This pin joins a hydraulic stroking piston to the lens plate that it swivels. Datum: the point on the pin's axis where it pushes the lens.

- Lens plate: 25 mm bore. It tilts up to 13° to the pin, and its mouth then lies only 8.6 mm from the datum, measured along the bore.
- Stroking piston: 40 diameter, its axis crossing the pin's at 44 mm. The pin goes into a 25 mm cross bore and must not stand out at the far side, at 64 mm.
- Holding: an M8 set screw comes down the piston's axis onto the pin.
- Load: up to 26 kN across the pin at the datum, in both directions.
- Motion: the end rocks and slides a few millimetres in the lens, in oil.
- Quantity: 3,000 a year.

Bending decides the material. It is worst 16 mm from the load, where the pin is only 21 mm thick: 26 kN x 16 mm / 909 mm³ gives about 460 MPa. I take 42CrMo4, turned, hardened right through to 50 HRC and ground all over, so that no tool marks start a crack.

The end is part of a ball, 24.96 mm across, which rocks in the lens bore without edge contact. Behind it the pin necks down to 20 mm. At 13° a full-width shank would strike the mouth of the bore. The neck returns to full size in a long curve of 26 mm radius by 22 mm, before the pin enters the piston.

At 44 mm a round waist, 10 mm wide and only 1 mm deep, takes the set screw's tip and holds the pin endways. The pin ends at 59 mm, inside the piston.

The model, in build123d:

```python
"""Positioning pin."""

import math
from build123d import *

PLAY = 0.04
STROKE_Z = 174
PIN_D, PIN_NECK, PIN_BALL_Z, PIN_LENGTH, WAIST_WIDTH, WAIST_RADIUS = 25, 20, 130, 59, 10, 13


def leg(hypotenuse, other):
    return math.sqrt(hypotenuse**2 - other**2)


def half_section(*points):
    """A face to revolve about z, through (r, z); a third value is the radius of the arc that leads there."""
    with BuildSketch(Plane.XZ) as section:
        with BuildLine():
            for a, b in zip(points, points[1:] + points[:1]):
                RadiusArc(a[:2], b[:2], -b[2]) if len(b) > 2 else Line(a[:2], b)
        make_face()
    return section.sketch


PIN_R, WAIST_Z = (PIN_D - PLAY) / 2, STROKE_Z - PIN_BALL_Z
PIN_PROFILE = [(leg(PIN_R, 6), -6), (PIN_R, 0, PIN_R), (leg(PIN_R, 6), 6, PIN_R), (PIN_NECK / 2, 9.5, -7), (PIN_NECK / 2, 11), (PIN_R, 22, -26),
               (PIN_R, WAIST_Z - WAIST_WIDTH / 2), (PIN_R, WAIST_Z + WAIST_WIDTH / 2, -WAIST_RADIUS), (PIN_R, PIN_LENGTH - 2), (PIN_R - 1, PIN_LENGTH)]

with BuildPart() as pin:
    revolve(half_section((0, PIN_PROFILE[0][1]), *PIN_PROFILE, (0, PIN_LENGTH)))

result = pin.part
```
